- Holds two idlers of a swinging track unit and slides on its arm to tension the track.
- Datum: the arm's pivot, x along the arm, y up, in the track's middle plane.
- Idler axles: (150, -88) and (480, 0); each on two bearings 12 × 28 × 8 mm.
- Arm: a slot along x, 32.2 mm wide and 19.9 mm deep, from x = 146 to 210, closed by a clamping cover. A 16 mm spring, 74 mm long, starts at its inner end. An M6 screw on the same axis draws the frame back; it is turned from the outer end.
- Lower rail: seat 29 mm below the axles' line, M4 at 58, 170 and 282 mm from the inner axle.
- Upper rail: M4 seat at (456, 38), tilted 5.7°; a 10 mm thick post on an 8 mm pin at (250.7, 15.5).
- Room: 17 mm either side of the middle plane, but 12 mm at the axles, where the idlers' hubs turn.
- Load: 270 Nm at the pivot, so 560 N at the outer axle. Mud, water.
- 240 a year.

One plate can link slot, axles and rails, so the frame is milled from 7075, 20 mm thick. That is 0.1 mm more than the slot's depth, so the cover clamps it. A tongue 32 mm wide slides there. Its 16.5 mm pocket, 48 mm deep, takes the spring and leaves 1.75 mm of metal on each face.

The beam between the axles is pocketed 6 mm deep from both sides. That leaves an 8 mm web under a 4 mm flange of full width. Where it leaves the head, 142 mm from the outer axle, 560 N bends it with 80 Nm, about 135 MPa, well within 7075.

Each axle has two 28 mm seats, bored 8 mm deep from either face, with a 4 mm lip between the bearings. The draw screw passes the head in a 6.6 mm hole, and its washer lies on a cone, so it can align itself. A fork 10.1 mm wide takes the post. The frame is anodised against mud and water.

The part in FreeCAD (millimetres):

```python
"""Flipper frame. Its origin is the inner axle, in the middle plane, and x runs to the outer axle, 14.9 degrees up from the arm's x."""

import math
import FreeCAD as App
import Part
from FreeCAD import Vector

PITCH = {2: 0.4, 2.5: 0.45, 3: 0.5, 4: 0.7, 5: 0.8, 6: 1, 8: 1.5, 10: 1.5, 16: 1.5}  # 8 is Tr 8 x 1.5
CLEARANCE = {2: 2.4, 2.5: 2.9, 3: 3.4, 4: 4.5, 5: 5.5, 6: 6.6}
LEAD_IN = 0.5
SPROCKET_R = 111
IDLER_R = 63
TIP, HEEL = (480, 0), (150, -88)
FRAME_HALF = 10
BEAM_UNDER = -29
BEAM_TOP = -10
TOP_RAIL_DEEP = 27
RAIL_PLAY = 0.3
X, Y, Z = Vector(1, 0, 0), Vector(0, 1, 0), Vector(0, 0, 1)
BEAM_LENGTH = math.dist(TIP, HEEL)
BEAM_ANGLE = math.degrees(math.atan2(TIP[1] - HEEL[1], TIP[0] - HEEL[0]))
TOP_RUN_ANGLE = -math.degrees(math.asin((SPROCKET_R - IDLER_R) / TIP[0]))
BEAM = App.Placement(Vector(*HEEL, 0), App.Rotation(Z, BEAM_ANGLE))
TOP_RUN = (App.Placement(Vector(*TIP, 0), App.Rotation(Z, TOP_RUN_ANGLE))
           * App.Placement(Vector(0, IDLER_R - RAIL_PLAY - TOP_RAIL_DEEP, 0), App.Rotation()))  # the top rail's underside
POST_X, POST_FOOT, POST_PIN, POST_WIDE, POST_HALF, HEAD_TOP = 124, 67.5, 74, 24, 5, 84  # along and across the beam
HORN_AT = -28
BEAM_SCREWS_X = (58, 170, 282)
TONGUE_START = 172
TONGUE_HALF = 16
SPRING_POCKET = 48
DRAW_SEAT = 253
DRAW_MOUTH = 277
DRAW_HOLE, DRAW_WASHER = 12.5, (12, 6.4, 2.3)  # a spherical washer DIN 6319 C lies in the cone that the drill leaves
DRILL_CONE = 1 / math.tan(math.radians(118 / 2))  # height over radius


def spot(frame, x, y, *radius):
    """A point of a turned frame, in the frame that carries it."""
    point = frame.multVec(Vector(x, y, 0))
    return (point.x, point.y, *radius)


def outline(points, z, height):
    """A prism on a polygon of (x, y), or of (x, y, radius) where the corner is rounded."""
    runs = []
    for k, corner in enumerate(points):
        here = Vector(corner[0], corner[1], 0)
        if len(corner) < 3:
            runs.append([here])
            continue
        before, after = points[k - 1], points[(k + 1) % len(points)]
        back = (Vector(before[0], before[1], 0) - here).normalize()
        on = (Vector(after[0], after[1], 0) - here).normalize()
        half = back.getAngle(on) / 2
        reach = corner[2] / math.tan(half)
        middle = (back + on).normalize() * (corner[2] * (1 / math.sin(half) - 1))
        runs.append([here + back * reach, here + middle, here + on * reach])
    edges = []
    for run, following in zip(runs, runs[1:] + runs[:1]):
        if len(run) == 3:
            edges.append(Part.Arc(*run).toShape())
        if (run[-1] - following[0]).Length > 1e-6:
            edges.append(Part.LineSegment(run[-1], following[0]).toShape())
    face = Part.Face(Part.Wire(edges))
    face.translate(Vector(0, 0, z))
    return face.extrude(Vector(0, 0, height))


def drilled(part, mouths, into, diameter, depth):
    for mouth in mouths:
        part = part.cut(Part.makeCylinder(diameter / 2, depth, mouth, into))
    return part


def bored(part, mouths, into, diameter, depth):
    """A seat with a lead-in."""
    part = drilled(part, mouths, into, diameter, depth)
    for mouth in mouths:
        part = part.cut(Part.makeCone(diameter / 2 + LEAD_IN, diameter / 2, LEAD_IN, mouth, into))
    return part


def tapped(part, mouths, into, size, depth):
    part = drilled(part, mouths, into, size, depth)
    return drilled(part, mouths, into, round(size - PITCH[size], 1), depth + 3 * PITCH[size])


FLIPPER_PLANE = BEAM.inverse()  # the frame and its post are drawn along the beam
TOP_RUN_PLANE = FLIPPER_PLANE * TOP_RUN


def make_flipper_frame():
    f, t, tip = (lambda *point: spot(FLIPPER_PLANE, *point)), (lambda *point: spot(TOP_RUN_PLANE, *point)), BEAM_LENGTH
    frame = outline([(-20, BEAM_UNDER, 8), (tip + 20, BEAM_UNDER, 8), (tip + 20, 20, 19), (tip - 6, 20, 4.5), t(HORN_AT + 11, 0, 1), t(HORN_AT - 12, 0, 1),
                     t(HORN_AT - 12, -7, 3), (tip - 23, 10, 6), (tip - 24, BEAM_TOP, 6), (199, BEAM_TOP, 10), (POST_X + 15, 49, 4.5), (POST_X + 15, HEAD_TOP, 2),
                     (POST_X - 17, HEAD_TOP, 2), f(226, TONGUE_HALF, 4.5), f(TONGUE_START, TONGUE_HALF, 1), f(TONGUE_START, -TONGUE_HALF, 1), f(233, -TONGUE_HALF, 6),
                     (118, BEAM_TOP, 11), (22, BEAM_TOP, 8), (20, 20, 14), (-20, 20, 19)], -FRAME_HALF, 2 * FRAME_HALF)
    for z in (-FRAME_HALF, FRAME_HALF - 6):
        frame = frame.cut(outline([f(240, -19, 4.5), (124, BEAM_TOP - 4, 12), (30, BEAM_TOP - 4, 4.5), (30, BEAM_UNDER - 2), (tip - 30, BEAM_UNDER - 2),
                                   (tip - 30, BEAM_TOP - 4, 4.5), (197, BEAM_TOP - 4, 12), (POST_X + 11, 47, 4.5)], z, 6))

    axles = [(0, 0), (tip, 0)]
    upper = [Vector(x, y, FRAME_HALF) for x, y in axles]
    lower = [Vector(x, y, -FRAME_HALF) for x, y in axles]
    frame = drilled(frame, upper, -Z, 24, 2 * FRAME_HALF)
    frame = bored(frame, upper, -Z, 28, 8)
    frame = bored(frame, lower, Z, 28, 8)

    # fork for the post
    half = POST_HALF + 0.05
    reach = (POST_WIDE + 22) / 2
    left, right = POST_X + 5 - reach, POST_X + 5 + reach
    a, b = Vector(left + half, POST_FOOT, -half), Vector(right - half, POST_FOOT, -half)
    c, d = Vector(right - half, POST_FOOT, half), Vector(left + half, POST_FOOT, half)
    slot = Part.Wire([
        Part.LineSegment(a, b).toShape(),
        Part.Arc(b, Vector(right, POST_FOOT, 0), c).toShape(),
        Part.LineSegment(c, d).toShape(),
        Part.Arc(d, Vector(left, POST_FOOT, 0), a).toShape(),
    ])
    frame = frame.cut(Part.Face(slot).extrude(Vector(0, 30, 0)))
    frame = drilled(frame, [Vector(POST_X, POST_PIN, FRAME_HALF)], -Z, 8.1, 2 * FRAME_HALF)

    along = FLIPPER_PLANE.Rotation.multVec(X)
    mouth = FLIPPER_PLANE.multVec(Vector(DRAW_MOUTH, 0, 0))
    shoulder = DRAW_MOUTH - DRAW_SEAT + DRAW_WASHER[2] - (DRAW_HOLE - DRAW_WASHER[1]) / 2 * DRILL_CONE
    frame = drilled(frame, [mouth], -along, CLEARANCE[6], DRAW_MOUTH - TONGUE_START - SPRING_POCKET + 3)
    frame = drilled(frame, [mouth], -along, DRAW_HOLE, shoulder)
    frame = frame.cut(Part.makeCone(DRAW_HOLE / 2, 0, DRAW_HOLE / 2 * DRILL_CONE, mouth - along * shoulder, -along))
    frame = drilled(frame, [FLIPPER_PLANE.multVec(Vector(TONGUE_START, 0, 0))], along, 16.5, SPRING_POCKET)  # for the spring

    frame = tapped(frame, [Vector(x, BEAM_UNDER, 0) for x in BEAM_SCREWS_X], Y, 4, 10)
    horn_screw = TOP_RUN_PLANE.multVec(Vector(HORN_AT, 0, 0))
    frame = tapped(frame, [horn_screw], TOP_RUN_PLANE.Rotation.multVec(-Y), 4, 10)
    return frame.removeSplitter()


result = make_flipper_frame()
Part.show(result)
```
